- Needed: the rear block of a 29-way plug, which retains the contacts and seats a ring seal. 500,000 a year.
- Sizes in mm; x and z from the block's axis, y rearwards from the plug's front.
- Signal contacts: x -11.5 to 8.5 and z ±2, ±6 on 4 pitch, also x 12.5 and 16.5 at z 3.8; room 2.2 x 1.9, wire-seal bore 3.55, catch depth 0.45 at y 2.8.
- Power contacts: x -16.5, z ±4.3, on edge; room 3.8 x 2.6, bore 5.2, catch 0.6 at y 0.5.
- Coaxial contact: x 14.8, z -2.7, bore 5.8.
- Ring seal: seat 40.5 x 16.8, corners R2, y 14.7 to 20.3.
- In front: a locking grid at y 8.2 to 10.4, 1.2 travel towards -z, with pips at x -5.5 and 6.5, z -2.5 when open; and a spacer with two clip windows at each end, up to y 13.3. The spacer's skirt holds the seal's front at y 14.6, but is cut away above the block from x -11 to 12.9.
- Behind: a wall at y 20.3, with slots 6.3 and 9.3 wide and wedges facing y 28.8.
- Loads: 120 N rearwards, 80 N forwards.

Contacts have to snap in from the rear, so each blade contact gets a moulded finger that reaches forward beside it. I choose PBT-GF30 because it is stiff and keeps the 4 mm pitch in damp air. The signal finger is 0.95 mm thick and bends by 0.45 mm over 7.4 mm: 1.5 x 0.95 x 0.45 / 7.4² = 1.2 % with a rigid root. The fingers stand free at the front, where one tool half shapes all but their tops behind the catch; pins of the other half reach through the passages to shape those. Two small ones serve the coaxial contact.

Round pins from the rear form the seal bores. On the 4.0 mm pitch they leave walls of 4.0 - 3.55 = 0.45 mm, but only where two round bores come closest. The mould parts ahead of the seal seat, so no line crosses it.

Four ramped lugs, 0.5 mm high, take the spacer's clips. Two 1.2 mm straps with windows snap over the wedges; they are 6 and 9 mm wide, to match the slots. Two pairs of grooves in the front face give the grid its open and shut positions.

The part in CadQuery (millimetres):

```python
"""Inner housing."""

from math import radians, sqrt, tan
import cadquery as cq

LEAN = tan(radians(0.5))  # draft of all deep walls
EDGE = 0.5
SMALL_EDGE = 0.3
RUN = 0.15
PLAY = 0.1
RIGHT = 34.5
FLOOR = 20.3
PITCH, FIRST_COLUMN, TOP_ROW, SIDE_ROW = 4, -11.5, 6, 3.8
COLUMNS = [FIRST_COLUMN + PITCH * i for i in range(8)]
POWER_X, POWER_Z = -16.5, 4.3
COAX, COAX_KEYS = (14.8, -2.7), (-55, 55)
COAX_D = 5.8
SIGNAL = dict(face=0.2, pick=0.5, room=(2.2, 1.9), finger=(1.4, 0.95),
              tooth=0.45, bore=3.55)  # bore for the single-wire seals and plugs of MCON 1.2
POWER = dict(face=-2.1, pick=0.65, room=(3.8, 2.6), finger=(2.4, 1.2),
             tooth=0.6, bore=5.2)  # bore for the single-wire seals and plugs of MCP 2.8
WAYS = [(cq.Location((x, 0, TOP_ROW - PITCH * row)), SIGNAL) for x in COLUMNS[:6] for row in range(4)]
WAYS += [(cq.Location((x, 0, SIDE_ROW)), SIGNAL) for x in COLUMNS[6:]]
WAYS += [(cq.Location((POWER_X, 0, z), (0, 1, 0), 90), POWER) for z in (POWER_Z, -POWER_Z)]
KEYWAYS = [cq.Location((COAX[0], 0, COAX[1]), (0, 1, 0), angle) for angle in COAX_KEYS]
BLOCK_Z = 8.4
SKIRT = 1.25
SKIRT_END = 14.6
INNER_FACE, SEAT_X, SEAT_R = 10.6, 20.25, 2
SEAM = 1e-4  # shortens the waist's left side, which makes the walls there ruled faces
INNER_CORES = [((-18.6, -14.2), (-0.9, 0.9)), ((16.9, 19), (-7.3, -5.9))]
BORE_Y = 11.4, 13.5  # funnel from a seal bore into its passage
TOOTH_Y = 2.6, 3, 4.6  # a finger's tooth, from the face of its way
BEAK_L, BEAK_T = 0.8, 0.3  # tip of a finger, which the release pick wedges down
LUG_Y, LUG_Z, LUG_H = (11.2, 12.8, 13.2), (0.9, 3.8), 0.5
STRAP_T = 1.2
STRAP_Y = (29, 31)
STRAPS = [(-1, 1.5, 3), (1, 2.5, 4.5)]  # side, half window, half width: unequal, so that the block enters one way round only
LOCK_TRAVEL = 1.2
HEAD_X = (-10.8, 12.7)
LEG_X = COLUMNS[1] + PITCH / 2, COLUMNS[4] + PITCH / 2
LEG_W = 1.6
PIP_Z = -2.5
DETENT_H = 0.6
FLANK = tan(radians(55))


def both(half):
    return -half, half


def about(middle, width):
    return middle - width / 2, middle + width / 2


def mid(limits):
    return sum(limits) / 2


def vee(y, z, height):
    """The outline of a pip or of its detent."""
    return [(y, z - height / FLANK), (y + height, z), (y, z + height / FLANK)]


def places(way):
    """Where the ways of one kind lie."""
    return [place for place, kind in WAYS if kind is way]


def prism(plane, points, span):
    """An outline extruded between two offsets of its plane."""
    return (
        cq.Workplane(plane)
        .workplane(offset=min(span))
        .polyline(points)
        .close()
        .extrude(abs(span[1] - span[0]))
    )


def panel(x, y, z, r=0, grow=0):
    """The outline of a rectangle across the mating axis."""
    width, height = ((max(side) + grow) - (min(side) - grow) for side in (x, z))
    face = cq.Face.makePlane(height, width)
    if r:
        face = face.fillet2D(r + grow, face.Vertices())
        face = face.moved(cq.Location(face.BoundingBox().center * -1)).clean()
    return face.moved(cq.Plane.named("XZ", (mid(x), y, mid(z))).location).outerWire()


def drafted(x, y, z):
    """A rectangle at y[0] that narrows by the draft on its way to y[1]."""
    sections = [panel(x, y[0], z), panel(x, y[1], z, grow=-LEAN * abs(y[1] - y[0]))]
    return cq.Solid.makeLoft(sections, True).clean()


def waist_outline(y):
    """The block's widest section."""
    left, start = -SEAT_X, SEAT_R - SEAT_X
    end = BLOCK_Z - SEAT_R - SEAM
    bulge = SEAT_R * sqrt(0.5)
    edges = [
        edge
        for edge in panel(both(SEAT_X), y, both(BLOCK_Z), SEAT_R).Edges()
        if edge.Center().x > start
    ]
    for side in (-1, 1):
        edges.append(
            cq.Edge.makeThreePointArc(
                cq.Vector(start, y, side * BLOCK_Z),
                cq.Vector(start - bulge, y, side * (BLOCK_Z - SEAT_R + bulge)),
                cq.Vector(left, y, side * end),
            )
        )
    edges.append(cq.Edge.makeLine(cq.Vector(left, y, -end), cq.Vector(left, y, end)))
    return cq.Wire.assembleEdges(edges)


def block_part(y0, y1):
    """The part of the block from its waist at y0 to its end at y1."""
    end = panel(both(SEAT_X), y1, both(BLOCK_Z), SEAT_R, -LEAN * abs(y1 - y0))
    return cq.Solid.makeLoft([waist_outline(y0), end], True).clean()


def coax_bore(y0, y1):
    """The round way, which widens towards the wires."""
    return cq.Solid.makeCone(
        COAX_D / 2, COAX_D / 2 + (y1 - y0) * LEAN, y1 - y0,
        cq.Vector(COAX[0], y0, COAX[1]), cq.Vector(0, 1, 0),
    )


def passages():
    """The wire passages of the inner housing, each with a round bore for its wire's seal, and its coring."""
    rooms = [coax_bore(INNER_FACE, FLOOR)]
    for way in (SIGNAL, POWER):
        wide = (way["bore"] + SMALL_EDGE,) * 2
        stations = (way["room"], INNER_FACE), (way["room"], BORE_Y[0]), (wide, BORE_Y[1]), (wide, FLOOR)
        bore = cq.Solid.makeCone(
            way["bore"] / 2, way["bore"] / 2 - FLOOR * LEAN, FLOOR,
            cq.Vector(0, FLOOR, 0), cq.Vector(0, -1, 0),
        )
        room = cq.Solid.makeLoft([panel(about(0, w), y, about(0, h)) for (w, h), y in stations], True).intersect(bore)
        rooms += [room.moved(place) for place in places(way)]
    for x, z in INNER_CORES:
        rooms.append(drafted(x, (FLOOR, BORE_Y[1]), z))
    return cq.Workplane().newObject(rooms).solids()


def finger_places(way):
    """A retaining finger lies under each blade contact, and two of the small kind beside the coaxial one."""
    coaxial = [place * cq.Location((0, 0, PLAY - COAX_D / 2)) for place in KEYWAYS if way is SIGNAL]
    return [place * cq.Location((0, 0, -way["room"][1] / 2)) for place in places(way)] + coaxial


def finger(way):
    """A retaining finger, with z = 0 on the contact's floor. The ramp of its beak spans the spacer's slot for the release pick."""
    (w, t), (front, crest, heel) = way["finger"], (way["face"] + y for y in TOOTH_Y)
    rise = (INNER_FACE - front) * LEAN
    stem = cq.Solid.makeLoft(
        [panel(about(0, w), INNER_FACE, (-t, 0)), panel(about(0, w - 2 * rise), front, (rise - t, rise))], True
    )
    beak = cq.Solid.makeLoft(
        [
            panel(about(0, w - 2 * rise), front, (rise - t, 0)),
            panel(about(0, w - EDGE), front - BEAK_L, (-way["pick"] - BEAK_T, -way["pick"])),
        ],
        True,
    )
    tooth = prism("YZ", [(front, 0), (front, way["tooth"]), (crest, way["tooth"]), (heel, 0)], about(0, w - 2 * PLAY))
    return cq.Workplane(obj=stem).union(beak).union(tooth)


waist = LUG_Y[2]

# Block, whose rear part is the seal seat, with its passages and fingers
housing = (
    cq.Workplane(obj=block_part(waist, INNER_FACE))
    .union(block_part(waist, FLOOR))
    .faces("<Y")
    .edges()
    .chamfer(SMALL_EDGE)
    .cut(passages())
)
for way in (SIGNAL, POWER):
    lance = finger(way).val()
    housing = housing.union(cq.Workplane().newObject([lance.moved(place) for place in finger_places(way)]).solids())

# Shoulder that holds the seal where the spacer's skirt is cut away
housing = housing.union(
    drafted((HEAD_X[0] + PLAY, HEAD_X[1] - PLAY), (waist, SKIRT_END), (BLOCK_Z - EDGE, BLOCK_Z + SKIRT))
)

# Detents of the locking grid, open and shut
for x in LEG_X:
    for z in (PIP_Z, PIP_Z - LOCK_TRAVEL):
        housing = housing.cut(prism("YZ", vee(INNER_FACE, z, DETENT_H), about(x, LEG_W + 2 * RUN)))

# At each end, two lugs for the spacer's clip and a strap through the rear wall
lug = [(-PLAY, LUG_Y[0]), (LUG_H, LUG_Y[1]), (LUG_H, waist), (-PLAY, waist)]
strap = [(0, FLOOR), (0, STRAP_Y[1]), ((STRAP_Y[1] - FLOOR) * LEAN - STRAP_T, STRAP_Y[1]), (-STRAP_T, FLOOR)]
for side, window, width in STRAPS:
    for up in (-1, 1):
        housing = housing.union(
            prism("XY", [(side * (SEAT_X + x), y) for x, y in lug], (up * LUG_Z[0], up * LUG_Z[1]))
        )
    housing = housing.union(prism("XY", [(side * (SEAT_X - PLAY + x), y) for x, y in strap], both(width)))
    housing = housing.cut(
        cq.Workplane(origin=(side * RIGHT / 2, mid((FLOOR, STRAP_Y[0])), 0))
        .box(RIGHT, STRAP_Y[0] - FLOOR, 2 * window)
    )

result = housing
```
